A robot's forearm starts at the elbow's turning face but runs parallel to it. This hollow part makes the corner. Datum: centre of the face, z toward the elbow, x along the forearm.

- Elbow: a Ø111.4 flange, under a rubber band of about Ø116, with an O-ring on its spigot Ø89.9 × 9, clamped by twelve M5 screws on a 101 mm circle. They enter up to 9.5 mm. A radial M6 lock screw, set in thread sealant 6.5 mm behind the face, should be on the side away from the forearm.
- Forearm: a tube Ø78, bore Ø74.6 at its end, bonded on. Its axis lies at z = −55 and its end at x = 74.
- Wires with plugs pass from face to tube.
- Peak moment 204 N m.
- Coolant outside, IP67; people may touch it.
- 1,000 a year.

The piece turns 90° while narrowing from Ø115 to Ø78. A bent tube cannot do that: the Ø78 end would need a centre-line radius of 51 mm, only 0.65 of its diameter. So the part is cast in A356 in a metal die, with a sand core for the inside, then heat-treated, milled at both mouths and painted.

Its sections fan out about a tight inner corner of 12 mm radius and narrow toward the tube. The wall is 4 mm, and the outside has no ribs or edges to catch a hand.

At the elbow a thick ring holds a bore Ø90 × 10 and twelve M5 threads, 11.1 mm deep. The lock screw's hole is at the back.

At the other end a sleeve Ø74.4 × 25 enters the tube, with 0.1 mm of glue all round. Its wall is 4 mm and its bore Ø66.4; the peak moment gives 204,000 / 14,780 = 14 MPa there.

CAD program (build123d, mm):

```python
"""Forearm bend."""

import math
from functools import cache
from build123d import *

PITCH = {2: 0.4, 3: 0.5, 4: 0.7, 5: 0.8, 6: 1.0}
CAPTIVE_WASHER = {4: (8, 0.8), 5: (10, 1)}  # ISO 10673, hardened: outside and thickness
DRILL_POINT = 140
EDGE_BREAK = 0.3  # on the cut edges that a hand meets
LEAD_IN = 0.5
GLUE_GAP = 0.2
RIM_SLANT = 15
BLEND = 5
STOCK = 1.5
CAP_WALL = 2
BAND_THICK = 1.8
PILOT_DEPTH = 10
CORD = 1.5
GROOVE_DEEP = 1.15
SEAL_SUNK = 2
INPUT_SEAL = 4
HUB_WEB = 2
BEARING_WIDE = 7
PLATE_SPIGOT = 1.5
PLATE_RIM = 6
PLATE_BOSS = 8
NOSE_GAP = 1
TUBE_SEAT_LONG = 6
TUBE_BEARING_WIDE = 4
OLDHAM_WALL = 1.5
OLDHAM_RING = 3
SUPPORT_SEAT = (7, 0.5)
RING_COLLAR = 3.3
READ_GAP = 0.5
READ_HEAD = (6, 8, 3.5)
FERRULE = 5
LOCK_M = 6
LOCK_BACK = 6.5
BEND_LOCK = Rot(0, 0, 180)


class Module:
    """The sizes of one size of joint module, and the levels along its axis that follow from them."""

    def __init__(self, **sizes):
        self.__dict__.update(sizes)
        self.r = self.d / 2
        self.port_r = self.r - 0.5
        self.plate_r = self.port_r - BAND_THICK
        self.neck_r = self.pilot / 2 - 1  # so deep that the wrench swings past the next flat
        self.twist = 360 / self.bolts * 0.4  # turn that takes the slots under the screw heads
        self.lock_angle = -180 / self.bolts
        self.rim_top = self.rim + self.r * math.tan(math.radians(RIM_SLANT))
        self.gear_face = -self.mouth + self.seal_wide
        self.seal_floor = self.gear_face + SEAL_SUNK
        self.flange_ring_level = self.gear_face + self.flange_groove[1] / 2
        self.race_face = self.gear_face + self.spline_wide
        self.hat_face = self.race_face + self.race_wide
        self.gear_seat = self.hat_face + self.hat_thick
        self.gear_thread = self.gear_screw - self.race_wide - self.hat_thick + 2 * PITCH[self.gear_m]
        self.hub_from, self.cam_back = self.gear_face + self.hub_sunk, self.race_face + OLDHAM_WALL
        self.hub_to = self.cam_back + OLDHAM_RING + OLDHAM_WALL
        self.web = self.gear_face - self.web_thick
        self.nose, self.hub_start = self.gear_face - INPUT_SEAL, self.gear_face + 0.6
        self.tube_shoulder = self.nose - NOSE_GAP
        self.tube_foot = self.tube_shoulder - TUBE_SEAT_LONG
        self.motor_floor = self.gear_seat + self.bulkhead
        self.front_bearing = self.motor_floor - BEARING_WIDE
        self.input_seal = self.front_bearing - INPUT_SEAL - 0.5
        self.hub_end = self.input_seal - HUB_WEB
        self.pocket_floor = self.gear_seat + self.screw_ring
        self.stack_from = self.motor_floor + 1.5 + self.coil_end
        self.coil_floor = self.motor_floor + self.coil_end / 8
        self.stack_to = self.stack_from + self.stack
        self.deck = self.stack_to + self.coil_end + 3
        self.rear_bearing = self.deck - PLATE_SPIGOT
        self.rear_r = self.cap_circle / 2 + 3
        self.lead_r = self.stator_d / 2 - self.yoke - 1
        self.post_foot = self.deck + PLATE_RIM
        self.brake_foot = self.deck + PLATE_BOSS
        self.brake_top = self.brake_foot + self.brake_high
        self.brake_circle = self.brake_d - 2 * self.small_m - 1
        self.brake_seat = self.brake_foot + self.brake_screw - 1.5 * self.small_m - 0.5
        self.board = self.post_foot + self.board_post
        self.brake_back = self.brake_top - 0.5
        self.support_foot = self.brake_back - SUPPORT_SEAT[1]
        self.code_face = self.board - READ_HEAD[2] - READ_GAP
        self.sleeve_foot = self.brake_foot + self.brake_high / 2
        self.shaft_end, self.sleeve_top = self.brake_top - 0.5, self.brake_top + TUBE_BEARING_WIDE
        self.tube_end = self.code_face + RING_COLLAR
        self.cap_seat = self.post_foot + self.cap_post + CAP_WALL
        self.tube_seat, self.tube_bore = self.tube_d - 1, self.tube_d - 3
        self.hub_bore, self.rotor_seat = self.journal - 1, self.journal + 3
        self.nose_d, self.sleeve_seat, self.ring_seat = self.journal - 3, self.tube_bearing_d - 1, self.hub_bore + 3
        self.output_track = self.tube_d / 2 + 5.5
        self.tie_from = self.terminal_front + FERRULE + self.tie_behind
        self.motor_track = self.output_track + 8


MEDIUM = Module(  # axis 3
    name="Elbow", d=116, port=72, mouth=65, face=77, rim=48, top=84, band=10,
    cap_r=55.5, cap_edge=6, cap_screws=4, cap_circle=100, notch=5, seam=True,
    wall=3.3, bulkhead=6, screw_ring=12.5, ribs=6, rib_wide=9, rib_circle=97, port_hub=16,
    wire_way=14, wire_notch=16, outlet_r=29, terminal_front=5.3, terminal_high=5.1, saddle=2.8, tie_behind=4,
    bolts=12, bolt_m=5, bolt_long=14, bolt_circle=101, plate=3.5, pilot=90, lock_long=16, web_thick=8,
    gear=25, ratio=100, gear_d=110, spline_d=85, cup_d=63, spline_wide=10, race_wide=20.5, hat_thick=3.5, hub_sunk=3.8,
    gear_m=4, gear_screws=12, gear_screw=30, gear_circle=102, out_screws=16, out_screw=25, out_circle=77,
    seal_in=100, seal_out=112, seal_wide=5, journal=25, bearing=6805, bearing_d=37, input_seal_d=33, nose_seal_d=30, shaft_bore=19,
    flange_ring=(67, CORD), flange_groove=(2, GROOVE_DEEP), washer_free=2, preload=34,
    tube_d=18, tube_bearing=6703, tube_bearing_d=23, heat_bridge=True, stage_back=27, stage_pitch=13.5,
    stator_d=82, stator_bore=48, stack=25, coil_end=6, yoke=3.5, watts=600, motor_nm=1.9, shrink=0.09, lead_angle=120,
    brake_d=68, brake_high=17, brake_screw=16, release_screw=10, brake_nm=1.9, small_m=4, rear_screw=12,
    board_d=100, board_circle=84, board_post=30, cap_post=45, rated=140, peak=204, speed=237, motor_amps=15, bus_amps=4, brake_ohms=380,
    grams=dict(outer=510, inner=330, spline=170, flex=130, wave=140, wave_hub=19, oldham=11, stator=560, rotor=170, brake=290, disc=16, hub=19, bearing=22, seal=16, ring=26))
FORE_TUBE = 78
FORE_WALL = 2
LAP = 25
LAP_SKIM = 0.3
BEND_START, BEND_THROAT, BEND_WALL, BEND_RING = 4, 12, 4, 16
BEND_ROWS = [(0, 115, 115), (15, 116, 113), (30, 111, 106), (45, 100, 95), (60, 88, 85), (75, 80, 79), (90, 78, 78)]  # angle, depth, width
BEND_OUT, BEND_OFFSET = MEDIUM.port_r + BEND_THROAT, BEND_START + BEND_THROAT + FORE_TUBE / 2
BEND_SHOULDER = BEND_OUT + 4.5
FORE_LAP = FORE_TUBE - 2 * (FORE_WALL - LAP_SKIM) - GLUE_GAP


def tan(angle):
    return math.tan(math.radians(angle))


def polar(r, angle, z=0):
    return Vector(r * math.cos(math.radians(angle)), r * math.sin(math.radians(angle)), z)


def half_section(corners):
    """The sketch of a round piece. A corner is (r, z), (r, z, "C", chamfer) or (r, z, "R", radius)."""
    with BuildSketch(mode=Mode.PRIVATE) as sketch:
        with BuildLine():
            Polyline(*[c[:2] for c in corners], close=True)
        make_face()
        for r, z, kind, size in (c for c in corners if len(c) == 4):
            (chamfer if kind == "C" else fillet)(sketch.vertices().sort_by_distance((r, z, 0))[0], size)
    return sketch.sketch


def revolved(corners, mode=Mode.ADD, on=Plane.XY):
    revolve(on.location * (Plane.XZ * half_section(corners)), Axis(on.origin, on.z_dir), mode=mode)


def ring(bore, outside, z0, z1, mode=Mode.ADD, edge=0, on=Plane.XY):
    broken = ("C", edge) if edge else ()
    revolved([(r, z, *broken) for r, z in ((bore / 2, z0), (outside / 2, z0), (outside / 2, z1), (bore / 2, z1))], mode, on=on)


def break_edge(r, face):
    """Chamfers the rim, of radius r, of a round end face."""
    revolved([(r - EDGE_BREAK - 1, 1), (r + 1, 1), (r + 1, -EDGE_BREAK - 1)], Mode.SUBTRACT, face)


def drilled_depth(m, thread):
    return thread + 2.5 * PITCH[m]


def blind_holes(places, d, deep, core, core_deep):
    """Holes down from each place: d wide to deep, then as drilled, to the drill's point."""
    with BuildPart(mode=Mode.PRIVATE) as hole:
        revolved([(0, 0), (d / 2, 0), (d / 2, -deep), (core / 2, -deep), (core / 2, -core_deep), (0, -core_deep - core / 2 / tan(DRILL_POINT / 2))])
    add([place * hole.part for place in places], mode=Mode.SUBTRACT)


def tapped_holes(places, m, thread):
    blind_holes(places, m, thread, m - PITCH[m], drilled_depth(m, thread))


def holes(places, d, deep):
    with Locations(*places):
        Cylinder(d / 2, deep, align=(Align.CENTER, Align.CENTER, Align.MAX), mode=Mode.SUBTRACT)


def circle_of(d, count, z=0, start=0, on=Plane.XY):
    """Places on a pitch circle, each with its x outward."""
    return [on.location * Rot(0, 0, start + 360 / count * k) * Pos(d / 2, 0, z) for k in range(count)]


def bolt_thread(j):
    return j.bolt_long - j.plate - CAPTIVE_WASHER[j.bolt_m][1] + 2 * PITCH[j.bolt_m]


def lock_place(j, r, face=Pos()):
    """On the axis of a coupling's lock screw, at the radius r, with z outward."""
    return face * Rot(0, 0, j.lock_angle) * Pos(r, 0, -LOCK_BACK) * Rot(0, 90, 0)


def lock_hole(j, face):
    holes([lock_place(j, j.port_r + BLEND, face)], LOCK_M, j.port_r + BLEND - j.pilot / 2 + 1)


def pilot_corners(j, z=0):
    """The mouth of a coupling's tapped half, from the face inward."""
    return [(j.pilot / 2, z, "C", LEAD_IN), (j.pilot / 2, z - PILOT_DEPTH)]


BEND_END = Plane((BEND_SHOULDER, 0, -BEND_OFFSET), (0, 0, 1), (1, 0, 0))
BEND_FACE_D, BEND_END_D, BEND_BORE = 2 * MEDIUM.port_r + 0.2, FORE_TUBE + 0.2, FORE_LAP - 8


@cache
def bend_body(wall):
    """The bend's sections fan out about its throat, from the elbow's face to the forearm's tube."""
    throat = Vector(BEND_OUT, 0, -BEND_START)
    with BuildPart() as body:
        for angle, deep, wide in BEND_ROWS:
            inward = Vector(1, 0, 0).rotate(Axis.Y, -angle)
            with BuildSketch(Plane(throat - inward * (BEND_THROAT + deep / 2), inward, inward.cross(Vector(0, 1, 0)))):
                with BuildLine():
                    Spline([((deep / 2 - wall) * p.X, (wide / 2 - wall) * p.Y) for p in (polar(1, 15 * k) for k in range(24))], periodic=True)
                make_face()
        loft()
    return body.part


def bend_skin(stock=0):
    """The outside of the forearm bend; as cast it has stock on the face and on the lap."""
    with BuildPart() as skin:
        add(bend_body(0))
        ring(0, BEND_FACE_D, -BEND_START, stock)
        ring(0, BEND_END_D, BEND_OUT - BEND_SHOULDER, stock, on=BEND_END)
        revolved([(0, 0), (FORE_LAP / 2 + stock, 0), (FORE_LAP / 2 + stock, LAP + stock, "C", LEAD_IN), (0, LAP + stock)], on=BEND_END)
    return skin.part


def bend_room(past):
    """The bend's sand core, which runs past both mouths"""
    mouth = MEDIUM.pilot / 2 - STOCK
    with BuildPart() as room:
        add(bend_body(BEND_WALL))
        revolved([(mouth, 0), (MEDIUM.r + 4, 0), (MEDIUM.r + 4, -BEND_RING - 2), (mouth, -BEND_RING)], Mode.SUBTRACT)
        revolved([(BEND_BORE / 2, 0), (FORE_TUBE / 2, 0), (FORE_TUBE / 2, -14), (BEND_BORE / 2, -6)], Mode.SUBTRACT, BEND_END)
        ring(0, 2 * mouth, -BEND_START - 1, past)
        ring(0, BEND_BORE, -5.5, LAP + past, on=BEND_END)
    return room.part


j = MEDIUM
with BuildPart() as bend:
    add(bend_skin())
    add(bend_room(1), mode=Mode.SUBTRACT)
    revolved([(0, 1), (j.port_r, 1), (j.port_r, 0), *pilot_corners(j), (0, -PILOT_DEPTH)], Mode.SUBTRACT)
    break_edge(BEND_FACE_D / 2, Plane.XY)
    tapped_holes(circle_of(j.bolt_circle, j.bolts), j.bolt_m, bolt_thread(j))
    lock_hole(j, BEND_LOCK)

result = bend.part
```
